Job: hold the rear pivot of the cylinder that helps a robot's shoulder lift. The bracket stands on the column's iron deck and reaches back and up.

Take the centre of the deck's fixing pattern as datum, x forward, y left, z up. The deck has four M16 threads at 220 × 104 mm, 21 mm deep. The pivot pin's axis runs along y through x = −382, z = 350. The pin's flange, 96 mm across, needs a seat at y = −18, facing right, with a 25 mm centring hole and four M12 screws on a 76 mm circle that come from behind.

The cylinder pulls at y = −72 with up to 38 kN, forward, swinging between 20° upward and 17° downward at every stroke of the arm. A motor's side stands at y = 79; stay clear of it. Workshop air, painted. 400 a year.

The pull acts 350 mm above the deck and changes with every stroke, so this is a fatigue-loaded cantilever. Ductile iron, sand cast, lets me put depth where it bends without a weld in the path.

One web, 50 mm thick, runs from foot to boss. At its heel it is about 143 mm deep. The pull passes 318 mm from there, so bending is 12.1 kNm and the stress about 70 MPa; the pull's 82 mm offset from the web's middle adds some 30 and twists the web as well. Toward the pin the moment falls and the web narrows.

The foot is 276 mm long. At full pull the two rear M16 screws share about 75 kN, well inside their preload. Its 27 mm thickness under the heads is spot-faced. At full pull a rear screw's 37 kN, 37 mm from the web's right side, bends about 70 mm of the foot's length there with some 130 MPa. In a sharp corner that can start a fatigue crack, so a 10 mm radius runs along both sides of the web; on the left the spot faces cut into it, as those screws stand only 17 mm from the web. There 37 kN still bends about 50 mm of the foot's length with some 100 MPa, so the 30 mm spot-facing cutter has its corner rounded by 2 mm, which leaves a 26 mm flat for the 24 mm heads.

The boss is 60 mm long, milled on both ends, with a reamed 25 mm hole and four clearance holes for the pin's screws. The mould parts in the web, which drafts both ways by 5° and needs no core. The foot ends at y = 72, clear of the motor.

The model, in FreeCAD:

```python
"""Balancer bracket, drawn where it stands on the robot: the brief's datum is BRACKET_AT, at (-170, -174, 660), and x, y and z run the same way."""

import math
import FreeCAD as App
import Part
from FreeCAD import Vector

STOCK = 3  # machining stock on castings
LEAD = 0.5  # lead-in chamfer of seats, spigots and shaft ends
CLEAR = {3: 3.4, 4: 4.5, 5: 5.5, 6: 6.6, 8: 9, 10: 11, 12: 13.5, 16: 17.5, 20: 22, 24: 25}
X, Y, Z = Vector(1, 0, 0), Vector(0, 1, 0), Vector(0, 0, 1)


def lift(place, height):
    return place * App.Placement(Z * height, App.Rotation())


def evenly(count):
    return [(k + 0.5) * 360 / count for k in range(count)]


def polar(radius, angle):
    return radius * math.cos(math.radians(angle)), radius * math.sin(math.radians(angle))


def side(y):
    """Sketch plane of (x, z)."""
    return App.Placement(Y * y, App.Rotation(X, 90))


def oblong(x0, x1, y0, y1):
    return [(x0, y0), (x1, y0), (x1, y1), (x0, y1)]


def outline(points, plane):
    """A wire through corners (u, v) or (u, v, radius)."""
    places = [plane.multVec(Vector(p[0], p[1], 0)) for p in points]
    ends = []
    for i, p in enumerate(places):
        r = points[i][2] if len(points[i]) > 2 else 0
        if not r:
            ends.append((p,))
            continue
        a = (places[i - 1] - p).normalize()
        b = (places[(i + 1) % len(places)] - p).normalize()
        half = a.getAngle(b) / 2
        reach = r / math.tan(half)
        ends.append((p + a * reach, p + (a + b).normalize() * (r / math.sin(half) - r), p + b * reach))
    edges = []
    for here, after in zip(ends, ends[1:] + ends[:1]):
        if len(here) > 1:
            edges.append(Part.Arc(*here).toShape())
        if (after[0] - here[-1]).Length > 1e-6:
            edges.append(Part.LineSegment(here[-1], after[0]).toShape())
    return Part.Wire(edges)


def inset(points, by):
    """An anticlockwise outline moved inward."""
    moved = []
    for before, here, after in zip(points[-1:] + points[:-1], points, points[1:] + points[:1]):
        p, r = Vector(here[0], here[1], 0), here[2] if len(here) > 2 else 0
        a = Z.cross(p - Vector(before[0], before[1], 0)).normalize()
        b = Z.cross(Vector(after[0], after[1], 0) - p).normalize()
        q = p + (a + b) * (by / (1 + a.dot(b)))
        moved.append((q.x, q.y, r and max(r - by * math.copysign(1, a.cross(b).z), 2)))
    return moved


def drafted(points, plane, height, draft):
    """An outline drawn out from its plane, narrowing by the draft."""
    narrowed = inset(points, abs(height) * math.tan(math.radians(draft)))
    return Part.makeLoft([outline(points, plane), outline(narrowed, lift(plane, height))], True, True)


def spun(points, place):
    """A profile of (radius, height[, corner radius]) revolved about the place's z."""
    plane = place * App.Placement(Vector(), App.Rotation(X, 90))
    return Part.Face(outline(points, plane)).revolve(place.Base, place.Rotation.multVec(Z), 360)


TOWER_H = 455
MOTOR_SEAT = 205  # from a main reducer's output face to its motor's flange
DECK_Z = TOWER_H + MOTOR_SEAT
BRACKET_AT = Vector(-170, -174, DECK_Z)
BRACKET_SCREWS = [BRACKET_AT + Vector(i * 110, j * 52, 0) for i in (-1, 1) for j in (-1, 1)]
PIVOT = Vector(-552, -246, 1010)
PIN_PCD = 76
PIN_SEAT = 54  # from the cylinder's middle to the face that a pin stands on
BRACKET_PIN = App.Placement(PIVOT + Y * PIN_SEAT, App.Rotation(X, 90))  # its z points out of the metal, along -y
BRACKET_FOOT, BRACKET_BOSS, BRACKET_ROOT = 27, 60, 10  # the last is the radius between web and foot

# Casting
middle = side(BRACKET_AT.y)
web = [(-300, DECK_Z + 8), (-30, DECK_Z + 8), (-30, DECK_Z + 45, 20), (PIVOT.x + 30, PIVOT.z + 42), (PIVOT.x - 42, PIVOT.z - 30), (-300, DECK_Z + 60, 40)]
across = App.Placement(X * (PIVOT.x - 60), App.Rotation(Y, Z, X))  # sketch plane of (y, z)
solids = []
for way, half in ((-1, 35), (1, 15)):
    # Cut back to the web's side, but for the radius, which runs out just under the foot's sloping top
    room = [(v, DECK_Z + BRACKET_FOOT + 3.95 - v / 36, r) for v, r in ((half, BRACKET_ROOT), (half + 20, 0))] + [(half + 20, PIVOT.z + 60), (half, PIVOT.z + 60)]
    room = outline([(BRACKET_AT.y - way * v, *up) for v, *up in room], across)
    solids.append(drafted(web, middle, way * (half + BRACKET_ROOT), 5).cut(Part.Face(room).extrude(X * 600)))
    solids.append(Part.makeLoft([outline(oblong(-303 + e, -27 - e, DECK_Z - STOCK - 2 + e, DECK_Z + BRACKET_FOOT + 4 - e), lift(middle, way * v)) for v, e in ((0, 0), (72, 2))], True))
solids.append(spun([(0, STOCK), (56, STOCK, 4), (60, -18), (57, -BRACKET_BOSS - STOCK, 4), (0, -BRACKET_BOSS - STOCK)], BRACKET_PIN))
casting = solids[0].multiFuse(solids[1:]).removeSplitter()

# Milled faces: under the foot and at both ends of the boss
part = casting.cut(Part.makeBox(290, 146, 20, BRACKET_AT - Vector(145, 73, 20)))
part = part.cut(Part.makeCylinder(65, STOCK, BRACKET_PIN.Base, -Y))
part = part.cut(Part.makeCylinder(65, STOCK, BRACKET_PIN.Base + Y * BRACKET_BOSS, Y))

# Pin's reamed hole and its screws
r = 25 / 2
drill = r - 0.125
part = part.cut(spun([(0, 0), (r + LEAD, 0), (r, -LEAD), (r, -24), (drill, -24), (0, -24 - 0.6 * drill)], BRACKET_PIN))
for angle in evenly(4):
    start = BRACKET_PIN.multVec(Vector(*polar(PIN_PCD / 2, angle), 5))
    part = part.cut(Part.makeCylinder(CLEAR[12] / 2, BRACKET_BOSS + 10, start, Y))

for place in BRACKET_SCREWS:
    part = part.cut(Part.makeCylinder(CLEAR[16] / 2, BRACKET_FOOT + 11, place - Z * 5))
    # spot faces; the cutter's corner is rounded by 2, and on the left it cuts into the web's radius
    part = part.cut(spun([(0, 0), (15, 0, 2), (15, 12), (0, 12)], App.Placement(place + Z * BRACKET_FOOT, App.Rotation())))

result = part.removeSplitter()
Part.show(result)
```
